Please draw the hood over one end of a wheel chain on a pallet shuttle. We need 400 a year of this hand.

Take the sprocket's axle as datum. The chain's links reach 50.5 mm from it, and the chain runs off level to the second sprocket, 139.7 mm away on the −y side. Midway between the two, a chain tensioner's shoe, 36 mm long, rides on the upper run; a hood of the other hand covers the second sprocket. The shuttle's steel side plate is on the +x side. The tyre's inner face is 30 mm from that plate, and the chain's outer pins reach 28 mm. A sheet skirt slides up and down 2 to 4 mm off the plate; at its lowest, its edge is 27 mm above the axle. The rail's running face is 60 mm below the axle. Dirt and pallet splinters get in and must fall out again. Keep fingers off from above and from the end. There is no load beyond knocks.

A bent strip does this: 3 mm S235, laser-cut, folded and welded to the side plate, then coated with the frame. It is 28 mm wide, which covers the chain and leaves 2 mm to the tyre.

The strip stands 55 mm from the axle at the end and on top, 4.5 mm clear of the links. Two 45-degree bends cut the corner, so it follows the sprocket more closely than a square hood. The upright leg runs to 52 mm below the axle, 1.5 mm past the links and 8 mm above the rail. A leg that ended at 40 mm would leave the lowest 10.5 mm of the links open from the end, with 20 mm over the rail for a finger. The top reaches 48 mm back toward the other sprocket, which leaves 3.9 mm to the tensioner's shoe.

From 16 mm above the axle upward, the edge by the side plate is cut back 6 mm, so the skirt can slide behind it. That leaves 68 mm of the leg's edge to weld. The bottom is open for dirt, so a finger can still reach the chain from below.

CAD program (CadQuery, mm):

```python
"""Left chain guard."""

import math

import cadquery as cq

SKIRT_WAY = 6  # kept free along the side plate for the sliding skirt
CHAIN_GUARD, CHAIN_CORNER = (28, 3, 6, 55), 32  # width, thickness, bend radius, room round each axle
CHAIN_GUARD_LOW, CHAIN_GUARD_BACK, CHAIN_GUARD_WELD = 52, 48, 16  # how far it reaches under its axle and back toward the other one, and its weld over the axle

side = -1

w, t, r, room = CHAIN_GUARD
reach = room + t / 2
miter = t / 2 * math.tan(math.radians(22.5))
outer_corner = reach - CHAIN_CORNER + miter
inner_corner = reach - CHAIN_CORNER - miter
outer = [(room + t, outer_corner), (outer_corner, room + t)]
inner = [(inner_corner, room), (room, inner_corner)]

guard = (
    cq.Workplane("YZ")
    .polyline(
        [(room + t, -CHAIN_GUARD_LOW), *outer, (-CHAIN_GUARD_BACK, room + t)]
        + [(-CHAIN_GUARD_BACK, room), *inner, (room, -CHAIN_GUARD_LOW)]
    )
    .close()
    .extrude(w / 2, both=True)
)
for corners, radius in ((inner, r), (outer, r + t)):
    for y, z in corners:
        guard = guard.edges("|X").edges(cq.selectors.NearestToPointSelector((0, y, z))).fillet(radius)

skirt_way = (
    cq.Workplane("XY")
    .box(SKIRT_WAY, 4 * room, 2 * room - CHAIN_GUARD_WELD, centered=(True, True, False))
    .translate((-side * (w - SKIRT_WAY) / 2, 0, CHAIN_GUARD_WELD))
)

result = guard.cut(skirt_way)
```
